Two links push a breaker's crossbar through this pin. From the mechanism's middle plane, each link is 1.5 mm thick with its inner face at 2.7 mm, and pushes with about 61 N. The crossbar is 26 mm wide there. Links and crossbar are bored 4.1 mm.

On each side a steel frame plate, from 13.3 to 14.8 mm, has a curved slot 4.4 mm wide. The pin must always reach through both plates, because it stops the opening stroke by striking the slots' ends. Over the pin's stroke the case walls stand 16.3 to 16.4 mm from the middle on each side. It is pushed in from one side during assembly, and 30,000 are needed a year.

The case walls already close both ends of the bore, so the pin needs no head, groove or clip. I make it a plain cylinder, 4.0 mm in diameter and 31.5 mm long. Between walls at most 32.8 mm apart it floats up to 1.3 mm. Pushed hard against one wall, it still reaches 15.1 mm on the other side, 0.3 mm beyond the plate's outer face.

The closing load doesn't decide the diameter: 61 N over 12.6 mm² is about 5 MPa in shear. The bores do, with 0.1 mm of play. The blows at the slots' ends are still to be tested. Low-carbon wire is cropped and squared to length in a header, which wastes almost nothing, then zinc plated.

The part in build123d (millimetres):

```python
"""Drive pin. Floats 1.1 to 1.3 between the chamber's walls, and always reaches through both side plates."""

from build123d import *

DOWEL_HOLE = 4.1
PLAY = 0.1
DRIVE_PIN_L = 31.5
LOW = (Align.CENTER, Align.CENTER, Align.MIN)


def pin(*steps, z=0):
    """Round steps (diameter, length), one on another from z upward."""
    with BuildPart() as stack:
        for d, length in steps:
            with Locations((0, 0, z)):
                Cylinder(d / 2, length, align=LOW)
            z += length
    return stack.part


result = pin((DOWEL_HOLE - PLAY, DRIVE_PIN_L), z=-DRIVE_PIN_L / 2)
```
